Design the closed underside of a mains-heated water bath, which keeps fingers from live parts and passes 17 kg to four feet at (±146, ±59), each held by a 4.2 mm tapping screw reaching 11 mm in. Heights count from its underside and places from its middle: a 0.5 mm steel shell, oval, 378 × 270 mm (end radius 106, side radius 239.3), stands on it at 15.5 mm with a 6 mm inward flange and needs centring and about 100 N of clamping; M4 nuts in steel supports wait at (±88, ±37), 7.5 mm up. It also carries an 84 × 56 mm power board centred at (10, -50), holes at ±37.5 and ±23.5, 8 mm up, and over it a heat shield with holes at ±25 and ±33.5, 27.5 mm up, both on 2.9 mm screws, and guides four 2.4 mm mains leads along x = -52; the air inside reaches 60 °C and must be able to change. Yearly need: 30,000.

Live parts and warm air call for a stiff, flame-retardant plastic: PBT-GF30 V0, injection moulded as a tray with 2.5 mm walls.

The screw pads end at 5.5 mm, 2 mm short of the supports. Tightening the screws springs the floor up through that gap, and the flexed floor clamps the shell. Low ribs run from the feet to the pads and between front and rear pads.

Twelve ribs inside the wall centre the shell's flange with 0.8 mm of play; their sloping tops lead it home. The feet's bosses have 12 mm deep pilot holes. The 27.5 mm shield posts are also cored from below, so they don't become thick lumps that sink.

Three loops hold the mains leads. Their eyes are cored through the floor, so the mould needs no slides. Eighteen slots of 24 × 3 mm, in front of and behind the power board, let air through and lie along the mould's pull.

CAD program (CadQuery, mm):

```python
"""Base."""

import cadquery as cq
from math import atan2, cos, degrees, hypot, radians, sin, tan

LENGTH, WIDTH, END_R = 378, 270, 106
END_X = LENGTH / 2 - END_R
SIDE_Y = (END_X**2 - (WIDTH / 2 - END_R) ** 2) / (WIDTH - 2 * END_R)
SIDE_R = WIDTH / 2 + SIDE_Y
END_ANGLE = degrees(atan2(SIDE_Y, END_X))  # half of an end arc
DRAFT, ROOT_R = 1, 0.7  # of the mouldings
SMALL_PILOT = 2.45
SMALL_L = 8
SMALL_BOSS = 6
FOOT_X = 146
FOOT_Y = 59
FOOT_BOSS = 9
FOOT_PILOT = 3.55
FOOT_PILOT_L = 12
BASE_H, BASE_INSET, BASE_R = 15.5, 2, 7
BASE_T, RIB_T, PAD_H, BOARD_POST_H, SHIELD_POST_H = 2.5, 1.5, 5.5, 8, 27.5
GUIDE_H, GUIDE_INSET, GUIDE_ANGLES, SHELL_PLAY = 8, 13, {"end": (-35, 0, 35), "side": (-20, 0, 20)}, 0.8
LOOP_W, LOOP_H, LOOP_T, LOOP_X, LOOP_YS = 11, 4, 2, -52, (92, 35, -18)  # the mains leads are threaded through three loops
VENT_L, VENT_W, VENT_PITCH, VENT_ROWS = 24, 3, 9, [(15, 50, 11), (0, -104, 7)]
EDGE_W = 6
POWER_BOARD_AT = (10, -50)
POWER_SCREWS = [(x, y) for x in (-37.5, 37.5) for y in (-23.5, 23.5)]
SHIELD_SCREWS = [(x, y) for x in (-25, 25) for y in (-33.5, 33.5)]
SUPPORTS = [(x, y) for x in (-88, 88) for y in (-37, 37)]
FEET = [(x, y) for x in (-FOOT_X, FOOT_X) for y in (-FOOT_Y, FOOT_Y)]
LOOPS = [(LOOP_X, y) for y in LOOP_YS]


def oval(inset, z):
    """The shell's outline, moved inward, at that height."""
    x = END_X + (END_R - inset) * cos(radians(END_ANGLE))
    y = (END_R - inset) * sin(radians(END_ANGLE))
    end, side = LENGTH / 2 - inset, WIDTH / 2 - inset
    return (
        cq.Workplane("XY", origin=(0, 0, z))
        .moveTo(x, -y)
        .threePointArc((end, 0), (x, y))
        .threePointArc((0, side), (-x, y))
        .threePointArc((-end, 0), (-x, -y))
        .threePointArc((0, -side), (x, -y))
        .close()
    )


def turn(angle):
    """A turn about the z axis."""
    return cq.Location((0, 0, 0), (0, 0, 1), angle)


def at_end(angle):
    """A place on the oval's right end, its x pointing inward."""
    return cq.Location((END_X, 0, 0)) * turn(180 + angle) * cq.Location((-END_R, 0, 0))


def at_side(angle):
    """A place on the oval's back, its x pointing inward."""
    return cq.Location((0, -SIDE_Y, 0)) * turn(angle - 90) * cq.Location((-SIDE_R, 0, 0))


def placed(solid, places, z=0, at=(0, 0)):
    """Copies of a solid at places around a point, at that height."""
    return cq.Workplane("XY", origin=(*at, z)).pushPoints(places).eachpoint(solid, True)


def core_pin(d, length, up=1):
    """The room of a moulded blind hole that starts at z = 0, with draft about its mean diameter."""
    spread = length / 2 * tan(radians(0.6 * DRAFT))
    return cq.Solid.makeCone(d / 2 + spread, d / 2 - spread, length, cq.Vector(0, 0, 0), cq.Vector(0, 0, up))


def roots(moulding, z):
    """The edges where bosses and ribs stand on the floor at that height."""
    levels = [f for f in moulding.faces("|Z").vals() if abs(f.Center().z - z) < 0.01]
    floor = max(levels, key=lambda f: f.Area())
    return [edge for wire in floor.innerWires() for edge in wire.Edges()]


def base_body(depth):
    """What lies inside the base's tray, so deep under its outside."""
    return (
        oval(BASE_INSET + depth, BASE_H)
        .extrude(depth - BASE_H, taper=2 * DRAFT)
        .faces("<Z")
        .edges()
        .fillet(BASE_R - depth)
    )


def shell_guide():
    """A rib inside the base's wall; its sloping top leads the shell's flange home."""
    wall, edge, top = BASE_INSET + BASE_T / 2, EDGE_W + SHELL_PLAY, BASE_H + GUIDE_H
    profile = (
        cq.Workplane("XZ")
        .polyline([(BASE_R, 2), (GUIDE_INSET, 2), (GUIDE_INSET - 1, top), (GUIDE_INSET - 2.5, top), (edge + 0.1, BASE_H + 2),
                   (edge, BASE_H - 1), (wall, BASE_H - 1), (wall, BASE_R)])
        .close()
        .extrude(RIB_T, both=True)
    )
    return cq.Workplane("XY").rect(3 * GUIDE_INSET, RIB_T + 0.4).extrude(top, taper=0.6 * DRAFT).intersect(profile)


floor = cq.Workplane("XY", origin=(0, 0, BASE_T))
base = base_body(0).cut(base_body(BASE_T))

# ribs from the feet along the floor
rib_h = PAD_H - BASE_T - 0.5
for (x, y), (pad_x, pad_y) in zip(FEET, SUPPORTS):
    length, angle = hypot(x - pad_x, y - pad_y), degrees(atan2(y - pad_y, x - pad_x))
    base = base.union(
        floor.pushPoints([((x + pad_x) / 2, (y + pad_y) / 2)])
        .slot2D(length + RIB_T, RIB_T, angle)
        .extrude(rib_h, taper=DRAFT)
    )
# ribs between the supports, ending inside their pads
pad_x, pad_y = SUPPORTS[-1]
base = base.union(
    floor.pushPoints([(-pad_x, 0), (pad_x, 0)])
    .slot2D(2 * (pad_y - 3), RIB_T, 90)
    .extrude(rib_h, taper=DRAFT)
)

base = base.union(placed(cq.Solid.makeCone(FOOT_BOSS / 2 + 0.2, FOOT_BOSS / 2, FOOT_PILOT_L), FEET, BASE_T))
base = base.union(placed(cq.Solid.makeCone(5.2, 5, PAD_H - BASE_T), SUPPORTS, BASE_T))
base = base.cut(cq.Workplane("XY", origin=(0, 0, -1)).pushPoints(SUPPORTS).circle(2.5).extrude(PAD_H + 2))

for height, places in ((BOARD_POST_H, POWER_SCREWS), (SHIELD_POST_H, SHIELD_SCREWS)):
    post_h = height - BASE_T
    post = cq.Solid.makeCone(SMALL_BOSS / 2 + post_h * tan(radians(DRAFT)), SMALL_BOSS / 2, post_h)
    pilot = core_pin(SMALL_PILOT, min(height - 1, SMALL_L + 1), up=-1)
    base = base.union(placed(post, places, BASE_T, POWER_BOARD_AT))
    base = base.cut(placed(pilot, places, height, POWER_BOARD_AT))

base = base.union(floor.pushPoints(LOOPS).slot2D(LOOP_W + 2 * LOOP_T, LOOP_T).extrude(LOOP_H + LOOP_T, taper=DRAFT))
base = base.newObject(roots(base, BASE_T)).fillet(ROOT_R)

guide_places = [*map(at_end, GUIDE_ANGLES["end"]), *map(at_side, GUIDE_ANGLES["side"])]
base = base.union(placed(shell_guide().val(), [turn(half) * place for half in (0, 180) for place in guide_places]))

# cored from the underside: blind holes for the feet's screws and in the tall posts, and the eyes of the loops
base = base.cut(placed(core_pin(FOOT_PILOT, FOOT_PILOT_L), FEET))
base = base.cut(placed(core_pin(FOOT_PILOT, BASE_H - 1), SHIELD_SCREWS, at=POWER_BOARD_AT))
base = base.cut(cq.Workplane("XY").pushPoints(LOOPS).rect(LOOP_W, LOOP_T + 2.2).extrude(BASE_T + LOOP_H, taper=3))

for x, y, count in VENT_ROWS:
    base = base.cut(
        cq.Workplane("XY", origin=(x, y, BASE_T))
        .rarray(VENT_PITCH, 1, count, 1)
        .slot2D(VENT_L, VENT_W, 90)
        .extrude(-BASE_T, taper=3)
    )

result = base
```
